A stabilised camera mount hangs from two 10 mm rails by four of these, 400 a year. The datum is the rail's axis; "inward" is toward the other rail.

- A 2 mm plate, which carries the camera mount, has its top face 10 mm below the axis.
- The plate has a 3.4 mm hole 17.5 mm inward and a 3.3 mm locating hole 4 mm inward.
- The part is fixed to the plate first. The whole mount then slides onto the rails from the front and is locked there. Only the space above is open to a tool by then.
- The mount with its camera and a filter weighs 0.33 kg and sees 3 g, about 10 N over four.
- Dealers take the mount off and on often. The rails are thin-walled and must not be dented.

Fixing to the plate and gripping the rail happen at different times, so each gets its own screw. The toe, 5.5 mm high, is held by a screw from under the plate, 17.5 mm inward. The pinch screw stands 10 mm inward and is driven from above.

At 2.5 N a clamp, strength isn't the question; a soft, even grip on a thin tube is. Sintered PA12 gives that, and needs no mould for 400 a year. The bore is 10.2 mm, so the mount slides freely until the 2 mm slit is drawn shut. The clamp is 9 mm wide.

Threads in nylon would wear, so both screws enter headed brass inserts. Each insert's head faces away from its screw's pull: underneath for the pinch screw, sunk flush, and on top of the toe for the other. A 3 mm peg in the locating hole stops the clamp from turning.

CAD program (FreeCAD, mm):

```python
"""Gimbal clamp. A screw in its toe holds it on the damper plate; its pinch screw is driven from above, with the gimbal on the rails."""

import FreeCAD as App
import Part
from FreeCAD import Vector

M3_CLEAR = 3.4
LEAD = 0.3  # lead-in at the peg's end
PRINT_PLAY, SLIT = 0.2, 2  # a sintered bore is so much wider than its tube, until its slit is drawn shut
INSERT_D = 4
INSERT_HEAD = (5.5, 0.7)
INSERT_SEAT = INSERT_HEAD[0] + 0.3  # the recess for a sunk head
RAIL_D = 10
RAIL_CLAMP_R, RAIL_CLAMP_W, RAIL_CLAMP_FOOT, RAIL_CLAMP_HEEL, RAIL_CLAMP_BOLT = 7.5, 9, 10, 4, 10
RAIL_CLAMP_PEGS = (-2, 4)
GIMBAL_CLAMP_EAR, GIMBAL_CLAMP_TOE, GIMBAL_CLAMP_SCREW = 5, 5.5, 17.5
PEG_D = 3
PEG_H = 1.5


def slit_clamp(ear, pegs, toe=None):
    """The rail runs along y through the origin, and the slit opens toward +x. toe: where a screw beyond the ear holds the foot."""
    bore = (RAIL_D + PRINT_PLAY) / 2
    side = -RAIL_CLAMP_W / 2
    along = Vector(0, 1, 0)

    ring = Part.makeCylinder(RAIL_CLAMP_R, RAIL_CLAMP_W, Vector(0, side, 0), along)
    heel = Part.makeBox(RAIL_CLAMP_HEEL, RAIL_CLAMP_W, RAIL_CLAMP_FOOT, Vector(-RAIL_CLAMP_HEEL, side, -RAIL_CLAMP_FOOT))
    end = RAIL_CLAMP_BOLT + RAIL_CLAMP_W / 2
    foot = Part.makeBox(end, RAIL_CLAMP_W, RAIL_CLAMP_FOOT + ear, Vector(0, side, -RAIL_CLAMP_FOOT))
    corner = Vector(end, 0, ear)
    foot = foot.makeFillet(0.8, [e for e in foot.Edges if e.CenterOfMass.distanceToPoint(corner) < 1e-4])
    parts = [heel, foot]
    if toe:
        parts.append(Part.makeBox(toe + RAIL_CLAMP_W / 2, RAIL_CLAMP_W, GIMBAL_CLAMP_TOE, Vector(0, side, -RAIL_CLAMP_FOOT)))
    clamp = ring.multiFuse(parts).removeSplitter()

    clamp = clamp.cut(Part.makeCylinder(bore, RAIL_CLAMP_W, Vector(0, side, 0), along))
    rims = [e for e in clamp.Edges if isinstance(e.Curve, Part.Circle) and abs(e.Curve.Radius - bore) < 1e-4]
    clamp = clamp.makeChamfer(0.5, rims)

    slit = Part.makeBox(2 * RAIL_CLAMP_BOLT, 2 * RAIL_CLAMP_W, SLIT, Vector(0, -RAIL_CLAMP_W, -SLIT / 2))
    hole = Part.makeCylinder(M3_CLEAR / 2, RAIL_CLAMP_FOOT + ear, Vector(RAIL_CLAMP_BOLT, 0, -RAIL_CLAMP_FOOT))
    clamp = clamp.cut(slit).cut(hole)

    bottom = -RAIL_CLAMP_FOOT - PEG_H
    for x in pegs:
        peg = Part.makeCylinder(PEG_D / 2, PEG_H, Vector(x, 0, bottom))
        peg = peg.makeChamfer(LEAD, [e for e in peg.Edges if abs(e.CenterOfMass.z - bottom) < 1e-4])
        clamp = clamp.fuse(peg)
    return clamp.removeSplitter()


clamp = slit_clamp(GIMBAL_CLAMP_EAR, RAIL_CLAMP_PEGS[-1:], GIMBAL_CLAMP_SCREW)
bolt = Vector(RAIL_CLAMP_BOLT, 0, -RAIL_CLAMP_FOOT)
clamp = clamp.cut(Part.makeCylinder(INSERT_D / 2, RAIL_CLAMP_FOOT, bolt))
clamp = clamp.cut(Part.makeCylinder(INSERT_SEAT / 2, INSERT_HEAD[1], bolt))
clamp = clamp.cut(Part.makeCylinder(INSERT_D / 2, RAIL_CLAMP_FOOT, Vector(GIMBAL_CLAMP_SCREW, 0, -RAIL_CLAMP_FOOT)))

result = clamp.removeSplitter()
Part.show(result)
```
